- Needed: a partition in a saw's coolant tank that holds back grit and broken slices before the pump.
- Datum: the underside of the tank's floor, at mid-width.
- Tank: a folded trough of 2 mm sheet, 472 mm wide inside and 300 mm high, with 2 mm inside corners. The partition closes the whole section.
- The coolant stands about 255 mm high; up to 60 l/min passes to the pump's side.
- A drain pipe of 35 mm diameter passes through, 60 mm to the right and 26 mm up. It empties the dirty side only, so the clean side must drain back through the partition.
- The pump has its own fine strainer.
- Water with additive and abrasive swarf, 20 to 24 °C.
- Quantity: 40 a year.

Heavy pieces should sink and stay, so the lowest part must be almost closed and the openings must be large enough for slow flow. The partition is a flat 2 mm sheet of 304, the trough's own thickness and suited to welding into it. Laser cutting makes the outline and all openings at once, with 2 mm corners to follow the trough's bends.

There are 24 upright slots, 4 mm wide and 160 mm long, 18 mm apart. They begin 100 mm up, which leaves a settling space below. Together they open about 15,000 mm², so 60 l/min passes at only 67 mm/s. Pieces more than 4 mm thick cannot pass the slots; a thin shard could slip through edge-on, and is left to the pump's strainer.

The pipe's hole is 35.4 mm, a close gap for a weld. An 8 mm hole centred 10 mm up lets the clean side run back to the drain, all but about the last 10 mm.

The model, in FreeCAD:

```python
"""Tank weir."""

import FreeCAD as App
import Part
from FreeCAD import Vector

SHEET = 2
TANK_X = 238
TANK_H = 300
DRAIN_X = 60
DRAIN_Z = 26

DRAIN_D = 35


def tank_section():
    width = 2 * (TANK_X - SHEET)
    solid = Part.makeBox(width, TANK_H - SHEET, SHEET, Vector(-width / 2, SHEET, 0))
    corners = [e for e in solid.Edges if e.BoundBox.ZLength > SHEET / 2]
    return solid.makeFillet(SHEET, corners)


def make_slot(x, y, length, width):
    """An upright slot through the sheet, centred on x, y."""
    r = width / 2
    h = length / 2 - r
    a = Vector(x + r, y - h, 0)
    b = Vector(x + r, y + h, 0)
    c = Vector(x - r, y + h, 0)
    d = Vector(x - r, y - h, 0)
    wire = Part.Wire([
        Part.LineSegment(a, b).toShape(),
        Part.Arc(b, Vector(x, y + length / 2, 0), c).toShape(),
        Part.LineSegment(c, d).toShape(),
        Part.Arc(d, Vector(x, y - length / 2, 0), a).toShape(),
    ])
    return Part.Face(wire).extrude(Vector(0, 0, SHEET))


def make_tank_weir():
    """Grit and broken slices settle upstream of it."""
    cuts = [make_slot((i - 11.5) * 18, 180, 160, 4) for i in range(24)]
    cuts.append(Part.makeCylinder((DRAIN_D + 0.4) / 2, SHEET, Vector(DRAIN_X, DRAIN_Z, 0)))
    cuts.append(Part.makeCylinder(4, SHEET, Vector(0, 10, 0)))  # the clean side empties through this
    return tank_section().cut(cuts)


result = make_tank_weir()
Part.show(result)
```
